- Job: holds a magnetic limit switch beside a guide rail, where a rolling bridge has to stop.
- Datum: the rail's underside, on its centre line. x outward, z up. The rail is 20 mm square with 1.5 mm corner radii, and a slot for M5 nuts underneath.
- Switch: barrel 4 x 12 mm, its lead leaving at the bottom. It senses a 3 mm magnet that passes at x = 43 with its face at z = 21.5, and wants a 2 mm gap.
- Keep clear: wheels pass on both sides of the rail, between 8 and 32 mm from its centre line, down to z = 4.5. Their screw heads, 15 to 25 mm from it, reach down to z = 1.8.
- The stopping point is set by sliding the part along the rail; it must stay square to it.
- Load: a tug on the lead.
- Dry room, 10 a year.

The switch must stand outside the wheels, yet the rail can only be reached from below. So the arm runs under the wheels and turns up beyond them: an L, 7 mm thick and 14 mm wide. Its upper face stays at the rail's underside, 1.8 mm below the screw heads, and the upright starts at x = 36, 4 mm outside the wheels.

The upright ends at z = 19.5, which gives the 2 mm gap. A 4.1 mm hole runs right through it: the barrel is glued in flush with the top and its lead leaves below.

One M5 screw in the rail's slot lets the arm slide for adjustment, but alone would let it swing. A lip 2.5 mm high hooks up the rail's inner side with 0.2 mm of play. It stays below the inner wheels.

It is printed in PETG on its side, so the layers run along the arm and round its corner, and no supports are needed.

The part in build123d (millimetres):

```python
"""Sensor arm. The origin is on the Y rail's underside."""

from build123d import *

RIGHT, LEFT, BACK, FRONT, UP, DOWN = (Vector(v) for v in ((1, 0, 0), (-1, 0, 0), (0, 1, 0), (0, -1, 0), (0, 0, 1), (0, 0, -1)))
ON_BASE = (Align.CENTER, Align.CENTER, Align.MIN)
m5_clear = 5.5
profile = 20
half = profile / 2
wheel_w = 11
spacer_l = 6
hall_hole = 4.1
stub_z = 140
y_rail_x = 233
y_rail_z = stub_z + profile
end_plate_under = y_rail_z + wheel_w / 2 + spacer_l
y_sensor_x, sensor_arm_t, sensor_arm_w, sensor_lip, sensor_gap = 276, 7, 14, 2.5, 2
beam_play = 0.2


def at(point, z=UP, x=None):
    """A place with its own z, and x if that matters."""
    return Plane(origin=point, z_dir=z, x_dir=x).location


def block(x0, x1, y0, y1, z0, z1, mode=Mode.ADD):
    with Locations(((x0 + x1) / 2, (y0 + y1) / 2, (z0 + z1) / 2)):
        Box(abs(x1 - x0), abs(y1 - y0), abs(z1 - z0), mode=mode)


def bore(d, depth, places, way=DOWN):
    """Flat-bottomed holes from each place along way."""
    with Locations(*[at(p, way) for p in places]):
        Cylinder(d / 2, depth, align=ON_BASE, mode=Mode.SUBTRACT)


def outline(corners, plane=Plane.XY):
    """A sketch through corners (u, v) or (u, v, radius)."""
    with BuildSketch(plane) as sketch:
        turn = sum(a[0] * b[1] - a[1] * b[0] for a, b in zip(corners, [*corners[1:], corners[0]]))
        Polygon(*[c[:2] for c in (corners if turn > 0 else corners[::-1])], align=None)
        for u, v, r in (c for c in corners if len(c) > 2):
            fillet(sketch.vertices().sort_by_distance((u, v, 0))[0], r)
    return sketch.sketch


y_sensor_top = end_plate_under - sensor_gap

x, top, w = y_sensor_x - y_rail_x, y_sensor_top - (y_rail_z - half), sensor_arm_w / 2
side = -half - beam_play
with BuildPart() as part:
    block(side - sensor_lip, side, -w, w, -sensor_arm_t, sensor_lip)  # keeps it square to the rail
    extrude(outline([(side, 0), (side, -sensor_arm_t), (x + w, -sensor_arm_t), (x + w, top), (x - w, top), (x - w, 0, 1)], Plane.XZ), w, both=True)
    bore(m5_clear, sensor_arm_t, [(0, 0, 0)])
    bore(hall_hole, top + sensor_arm_t, [(x, 0, top)])

result = part.part
```
